A motor's holding brake clamps a disc that turns with the shaft but floats along it. Datum: the shaft's axis and the face of the fixed plate, z = 0, z toward the armature, in mm.

- Fixed plate: from z = -2.5 to 0, with a bore of 31. Armature: a flat ring, 16 to 50.4 across, which presses at z = 2.5 with 147 N, or 142 N once the linings are worn.
- Three spacers, 4.4 across, stand at radius 22 round the disc.
- Hub on the shaft: a 19 mm square with its corners turned to 24 across, from z = -5.5 to 1.5. It enters from the plate's side during assembly, when the disc may lie off centre.
- Hold at least 1.3 N m, even if friction drops to 0.28.
- Play on the hub: at most 0.5 degrees.
- The released disc spins at up to 6,000 rpm.
- 30,000 a year.

Holding 1.3 N m at a friction of 0.28 on two faces takes a mean radius of at least 1,300 / (2 x 0.28 x 142) = 16.35 mm. I put the linings between 33 and 39 across, a mean of 18, which gives 1.43 N m. The outside still clears the spacers by 0.3. Inside the linings both faces step back by 0.3, so only the outer ring rubs.

The whole disc is resin-bonded lining, pressed hot, with no separate carrier. A disc 2.5 thick would give the hub little to drive, so a boss 29 across reaches a further 2.5 into the plate's bore.

The square is broached 0.06 over the hub. With 7.3 from the middle of each flat to its corner, that is 0.47 degrees of play. Its mouth has a 0.7 lead-in, more than the 0.6 by which the disc can stray between the spacers. The linings are faced last, since their thickness sets the brake's gap.

CAD program (CadQuery, mm):

```python
"""Friction disc. Its boss reaches into the fixed plate to meet the hub. With stock on both linings and in the square, it is the moulding."""

import cadquery as cq

DISC_D, DISC_T, LINING_BORE, LINING_STEP = 39, 2.5, 33, 0.3
DISC_BOSS, DISC_MOUTH = (29, 2.5), 0.7  # the mouth's lead-in is wider than the disc can stray between the spacers
HUB_AF = 19
HUB_D = 24
HUB_PLAY = 0.06


def to_axis(side):
    """All that lies between a turned contour and the axis."""
    points = [*side, (0, side[-1][1]), (0, side[0][1])]
    return cq.Workplane("XZ").polyline(points).close().revolve(360, (0, 0), (0, 1))


def hub_prism(play, corner_play, z0, height, angle=0):
    """The hub's square with rounded corners, drawn from z0 up, narrowing by the draft angle."""
    base = cq.Workplane("XY", origin=(0, 0, z0))
    square = base.rect(HUB_AF + play, HUB_AF + play).extrude(height, taper=angle).rotate((0, 0, 0), (0, 0, 1), 45)
    corners = base.circle(HUB_D / 2 + corner_play).extrude(height, taper=angle)
    return square.intersect(corners)


stock = 0

r, lining, low, high, (boss_d, boss_h) = DISC_D / 2, LINING_BORE / 2, -stock, DISC_T + stock, DISC_BOSS
side = [(boss_d / 2 - 0.1, -boss_h), (boss_d / 2, LINING_STEP), (lining - LINING_STEP, LINING_STEP), (lining + stock, low), (r, low), (r - 0.06, high),
        (lining + stock, high), (lining - LINING_STEP, DISC_T - LINING_STEP)]
play = HUB_PLAY - 2 * stock

result = (
    to_axis(side)
    .cut(hub_prism(play, 2 * play, -boss_h, DISC_T + boss_h))
    .cut(hub_prism(HUB_PLAY + 2 * DISC_MOUTH, 2 * HUB_PLAY + DISC_MOUTH, -boss_h, 2 * DISC_MOUTH, 45))
)
```
